Roof of a facade-washing drone, closing a tray of ranging modules. x forward, y left, z up from the tray's rim; mm.

- Tray rim: x -124 to 131, 152 wide, corners R18, wall 2. Foam on it, 4 thick, is to be squeezed to 2.7.
- Eight tray bosses, flush with the rim, take 2.9 thread-forming screws: x -106, -64, 64, 110; y ±66.
- Windows in the tray's walls start 1.5 below the rim and stay clear.
- An upward ranging module has its face at z 2.7, x -24: lenses 5 across at y ±22, infrared pair at y ±4. A bonded pane, 64 x 16 x 1, covers them.
- A rack stands at z 5 on 14 mm feet at x 14 and 79, y ±60, screwed from below (2.9).
- Leads: one at (30, -50), inside a rack post with a recess 8 x 3.5; one at (98, -55), in a grommet for an 8 mm hole in 2 mm panel.
- Rain and mist; 120 a year.

The cover has to press the foam evenly and shed water. At 120 a year, laser-sintered PA12 needs no tool; vapour smoothing seals its surface.

The roof is 2 mm thick, which also suits the grommet. Eight 9 mm bosses reach down to the tray's bosses, so the screws stop when the land over the foam stands at 2.7. Screw heads sit in 6.2 mm counterbores. These hold rain 3 mm deep, and their 3.2 mm holes open inside the ring of foam, as do the rack's four. Bare screws would let water creep into the tray, so all twelve are set in a ring of neutral silicone under the head. The eight that hold the cover get a fresh ring whenever it has been off. Ribs 2 mm thick run lengthwise and between the screws to keep the flat roof from bowing against the foam.

A 1.1 mm skirt laps the tray with 0.4 mm of play and ends 1 mm below its rim, still 0.5 above the side windows.

The pane lies in a recess 1 mm deep. The 1 mm left below it has two 7 mm holes and an 18 x 6 slot for the module, and is otherwise glue land. Round the lead at (30, -50) an upstand 7.4 across and 3 high keeps standing water out; it enters the rack post's recess.

The model, in build123d:

```python
"""Top cover. z counts from the drone's own origin: the tray's rim lies at 118, the top of the roof at 123."""

from build123d import *

CUT = Mode.SUBTRACT
SIDES = (1, -1)  # left, right
ROOF = 105
ROOF_SEAM = 118
ROOF_TOP = 123
WALL = 2
TRAY = [(ROOF, -122, 128, 146, 16), (ROOF + 3, -124, 131, 152, 18), (ROOF_SEAM, -124, 131, 152, 18)]
CROWN = [(ROOF_SEAM - 1, -125.5, 132.5, 155, 19.5), (ROOF_TOP - 1.4, -125.5, 132.5, 155, 19.5), (ROOF_TOP, -121, 127, 146, 18)]
FOAM_GAP = 2.7
COVER_SCREWS = [(x, s * 66) for x in (-106, -64, 64, 110) for s in SIDES]
RACK_FEET = [(x, s * 60) for x in (14, 79) for s in SIDES]
BEACON, COMPASS = (30, -50, 160), (98, -55, 172)  # where the two leads pass; only x and y are used here
PANE = (64, 16, 1)  # over the upward ranging module
RANGER_SHORT = 56
UP_RANGER = Pos(-24, 0, ROOF_TOP - WALL - 0.3) * Rot(0, -90, 0)


def block(x0, x1, y0, y1, z0, z1, mode=Mode.ADD, at=Location()):
    add(at * Pos(min(x0, x1), min(y0, y1), min(z0, z1)) * Solid.make_box(abs(x1 - x0), abs(y1 - y0), abs(z1 - z0)), mode=mode)


def rod(d, a, b, mode=Mode.ADD, at=Location()):
    way = Vector(b) - Vector(a)
    add(at * Solid.make_cylinder(d / 2, way.length, Plane(a, z_dir=way)), mode=mode)


def posts(d, points, z0, z1, mode=Mode.ADD, at=Location()):
    add([at * Pos(x, y, z0) * Solid.make_cylinder(d / 2, z1 - z0) for x, y in points], mode=mode)


def rounded(plane, length, width, r):
    with BuildSketch(plane) as section:
        RectangleRounded(length, width, r)
    return section.sketch


def level(z, tail, nose, width, r, inset=0):
    return rounded(Plane(((tail + nose) / 2, 0, z)), nose - tail - 2 * inset, width - 2 * inset, r - inset)


def ranger_windows(at, length):
    """Two lens holes and the infrared window, through the wall before a ranging module."""
    for s in SIDES:
        rod(7, (-0.2, s * (length / 2 - 6), 0), (5, s * (length / 2 - 6), 0), CUT, at)
    block(-0.2, 5, -9, 9, -3, 3, CUT, at)


with BuildPart() as cover:
    loft([level(*row) for row in CROWN], ruled=True)
    for z, inset in ((ROOF_SEAM + FOAM_GAP, -0.4), (ROOF_TOP - WALL, 3)):  # the skirt laps over gasket and tray
        extrude(level(z, *TRAY[2][1:], inset=inset), -5, mode=CUT)
    posts(7.4, [BEACON[:2]], ROOF_TOP, ROOF_TOP + 3)  # upstand round the beacon's lead
    posts(9, COVER_SCREWS, ROOF_SEAM, ROOF_TOP - 1)
    for s in SIDES:  # ribs
        block(-106, 110, s * 35, s * 37, ROOF_SEAM + 0.3, ROOF_TOP - 1)
    for x, y in COVER_SCREWS[::2]:
        block(x - 1, x + 1, -y, y, ROOF_SEAM + 0.3, ROOF_TOP - 1)
    posts(6.2, COVER_SCREWS, ROOF_SEAM + WALL, ROOF_TOP, CUT)
    posts(3.2, COVER_SCREWS + RACK_FEET, ROOF_SEAM, ROOF_TOP, CUT)  # sealed by silicone under the screws' heads
    posts(5, [BEACON[:2]], ROOF_SEAM, ROOF_TOP + 3, CUT)
    ranger_windows(UP_RANGER, RANGER_SHORT)
    extrude(rounded(Plane((UP_RANGER.position.X, 0, ROOF_TOP)), PANE[1] + 0.6, PANE[0] + 0.6, 3.3), -PANE[2], mode=CUT)
    posts(8, [COMPASS[:2]], ROOF_SEAM, ROOF_TOP, CUT)  # grommet of the compass lead

result = cover.part
```
